Each corner post of our wheeled test cabinet needs a top that a crane can lift by. The post is 50 x 50 x 2 square tube with outer corners of radius 4, and ends 6 mm below the top of the frame. The cap fills that height, flush with the cross members that end against two sides of the post.

On its centre sits a bought M12 lifting eye with a collar 25 across and a shank 22 long. The eye screws into an M12 weld nut, 19 across flats and 10 high, which hangs under the cap inside the tube.

The cabinet may weigh 400 kg. It is lifted under a spreader, so the pull is vertical, but two diagonal eyes may carry everything: 200 kg, or 1.96 kN, on one cap. It lives indoors. Four per cabinet make 240 a year.

A lift pulls the nut up against the underside of this plate, which then bends between the tube's walls. I laser cut it from 6 mm S235, which welds readily to the post and fills the height left for it.

Taken as a strip carried on two sides only, with the hole cut out of its width, it sees 1960 x 48 / 4 / ((50 - 13.5) x 6² / 6) = 107 MPa. That is less than half the steel's 235 MPa yield. Only welds hold the cap down in a lift, and the cross members hide its seam with the post on two sides. So it is welded to the post on the two open sides and to the top edges of the cross members on the other two, and then all four sides help.

The hole is a plain 13.5 mm. A thread cut in the plate would have only 6 / 1.75 = 3.4 turns, while the nut gives 5.7. The nut is wider than the hole, so it bears on the plate and its own welds don't carry the lift. A weld nut of this size has a pilot 14.8 across on one face, too wide for the hole, so its plain face goes against the plate. A bolt centres it while it is welded by hand round its flats. It has to be welded on before the cap closes the post.

The outline is 50 square with corners of radius 4, to follow the tube. Tumbling takes off the burrs, and the cap is powder coated with the frame.

The model, in FreeCAD:

```python
"""Post cap."""

import FreeCAD as App
import Part
from FreeCAD import Vector

CLEAR = {3: 3.4, 4: 4.5, 5: 5.5, 6: 6.6, 8: 9, 10: 11, 12: 13.5}
TUBE = 50
TUBE_R = 4
CAP_T = 6

cap = Part.makeBox(TUBE, TUBE, CAP_T, Vector(-TUBE / 2, -TUBE / 2, -CAP_T))
corners = [e for e in cap.Edges if e.BoundBox.ZLength > CAP_T / 2]
cap = cap.makeFillet(TUBE_R, corners)
cap = cap.cut(Part.makeCylinder(CLEAR[12] / 2, 20, Vector(0, 0, -10)))

result = cap
Part.show(result)
```
